Please design the removable top of a tracked inspection robot's sealed body. Datum is the centre of the opening. The body's flat top is 500 mm wide and 820 mm long.

Six M6 screws, 236 mm to either side and at 0 and ±371 mm along, pull the top onto 2 mm spacers and a foam strip round the edge. A frame of 25 mm square aluminium tube gets welded underneath: two long tubes at ±206.5 mm, four cross tubes at ±123.7 and ±371 mm.

A camera mast stands 268 mm ahead of the datum. It needs an M20 cable socket at its centre, four M4 screws on a 56 mm square, and two aerials with 6.35 mm threads, 26 mm before and behind the socket. The top carries 50 kg, outdoors in rain. We build 40 a year.

The frame carries the payload, so this piece has to bridge the frame's openings, pass the load across the 17 mm from the long tubes to the screws, seal the body and hold the mast. The largest opening between tubes is 222 × 388 mm, and I use 3 mm sheet over it. 5052-H32 welds to the aluminium tubes and stands the weather under powder coat.

It stays flat, because the foam needs a flat face and the tubes already give the stiffness. One laser program cuts the 500 × 820 mm outline and every hole: 6.6 mm for the six screws, 4.5 mm for the mast, 20.3 mm for the socket and 6.65 mm for the aerials. The socket and aerials get only 0.3 mm of play, so that their own flanges cover the gaps. A 0.3 mm chamfer round both faces takes off the sharp edge that hands meet when the top is lifted.

The model, in build123d:

```python
"""Lid. The centre of the opening is at x = 0, y = MID_Y = 482; y runs rearward, so the mast has the smaller y. z = 0 is the underside."""

from build123d import *

HULL_W, HULL_L = 500, 964
BROW_Y = 72
LID_T = 3
EDGE_BREAK = 0.3  # chamfer round both faces of the lid
LID_SCREW_X, LID_SCREW_PITCH = 236, 371  # longer screws in these six M6 holes hold a payload's frame
MID_Y = HULL_L / 2
LID_SCREW_YS = [MID_Y + k * LID_SCREW_PITCH for k in (-1, 0, 1)]
SIDES = (-1, 1)  # right, left
LID_SCREWS = [(s * LID_SCREW_X, y) for s in SIDES for y in LID_SCREW_YS]
CLEAR = {2: 2.4, 3: 3.4, 4: 4.5, 5: 5.5, 6: 6.6, 8: 9, 10: 11, 12: 12.5}
MAST_Y = 214
MAST_HOLES = 56
MAST_SCREWS = [(i * MAST_HOLES / 2, j * MAST_HOLES / 2) for i in (-1, 1) for j in (-1, 1)]
ANTENNAS = [(0, MAST_Y + y) for y in (-26, 26)]  # upright on the lid, inside the hollow camera mast
ANTENNA_D = 6.35
SOCKET_D = 20
PANEL_PLAY = 0.3


def rims(plate):
    """The edges round both faces of a flat plate."""
    return [edge for face in plate.faces().filter_by(Plane.XY) for edge in face.outer_wire().edges()]


with BuildPart() as lid:
    with BuildSketch():
        with Locations((0, MID_Y)):
            RectangleRounded(HULL_W, HULL_L - 2 * BROW_Y, 2)
        with Locations(*LID_SCREWS):
            Circle(CLEAR[6] / 2, mode=Mode.SUBTRACT)
        with Locations((0, MAST_Y)):
            Circle((SOCKET_D + PANEL_PLAY) / 2, mode=Mode.SUBTRACT)
            with Locations(*MAST_SCREWS):
                Circle(CLEAR[4] / 2, mode=Mode.SUBTRACT)
        with Locations(*ANTENNAS):
            Circle((ANTENNA_D + PANEL_PLAY) / 2, mode=Mode.SUBTRACT)
    extrude(amount=LID_T)
    chamfer(rims(lid), EDGE_BREAK)

result = lid.part
```
